This cover hides a 56.4 mm square stepper motor and its lead behind a 94 mm wide vertical unit, and keeps fingers and hoses off them while the unit travels. Heights count from the motor's mounting face: the motor hangs from 0 to -56 mm, a cable chain lies below with its top at -57.6 mm, and a lid closes the top at +14 mm. The motor hangs from a shelf 90 mm wide and 8 mm thick that reaches 82.5 mm behind the unit's back face and can take threads in its rear edge; shelf, unit and lid are aluminium, and the motor takes 2.8 A a winding; the motor must be able to shed heat, and the need is 300 a year.

Only three sides need covering: the unit closes the front and the lid the top. The bottom can stay open, so the box is a plain U, laser cut from 1.5 mm 5052 sheet and folded twice, with no welds.

The open bottom cools the motor little, since the shelf and the lid keep warm air from rising out. The heat goes through the shelf into the unit and the lid. Two windings of about 0.9 ohm give 2 x 2.8² x 0.9 = 14 W; some 0.05 m² of free outer face at about 10 W/m²K sheds that at 14 / (10 x 0.05) = 28 K above the room. The motor runs hotter than these faces: some 43 mm of shelf between its middle and the unit adds 14 x 0.043 / (167 x 0.09 x 0.008) = 5 K, and the dry joints from motor to shelf and from shelf to unit perhaps 15 K. That makes about 48 K, and a stepper motor commonly stands 80 K.

It is 94 mm wide outside, flush with the unit, and leaves 0.5 mm on each side of the shelf, whose edges keep the legs in place. The legs stop 0.5 mm short of the unit's back face, so the box seats on the shelf and not on the unit.

The height runs from -57 to +13.7 mm. That covers the motor's end by 1 mm, leaves 0.6 mm above the chain and 0.3 mm under the lid. The gap to the chain is tight, and a chain that lifts will rub.

Two M3 screws through the back into the shelf's edge hold it, so it comes off from behind.

The part in CadQuery (millimetres):

```python
"""Z motor box. The motor's mounting face lies at Z = 558 and the unit's back face at Y = 356; Y runs to the rear."""

import cadquery as cq

CLEARANCE = {3: 3.4, 4: 4.5, 5: 5.5, 6: 6.6}

SHEET = 1.5
Z_W = 94
Z_BODY_Y = (313, 356)
Z_BODY_Z = (293, 572)
BOX_BACK = 440
BOX_BOTTOM = 501
MOTOR_PLATE_Z = (558, 566)


def block(width, back, radius):
    """Upright block from the box's open front to back, with its rear corners rounded."""
    front = Z_BODY_Y[1] + 0.5
    return (
        cq.Workplane("XY", origin=(0, front, BOX_BOTTOM))
        .box(width, back - front, Z_BODY_Z[1] - BOX_BOTTOM - 0.3, centered=(True, False, False))
        .edges("|Z and >Y")
        .fillet(radius)
    )


# Sheet with square bends of inside radius SHEET
box = block(Z_W, BOX_BACK, 2 * SHEET).cut(block(Z_W - 2 * SHEET, BOX_BACK - SHEET, SHEET))

# Clearance holes for the screws into the motor plate
box = (
    box.copyWorkplane(cq.Workplane("XZ", origin=(0, BOX_BACK, sum(MOTOR_PLATE_Z) / 2)))
    .rarray(60, 1, 2, 1)
    .circle(CLEARANCE[3] / 2)
    .cutBlind(SHEET)
)

result = box
```
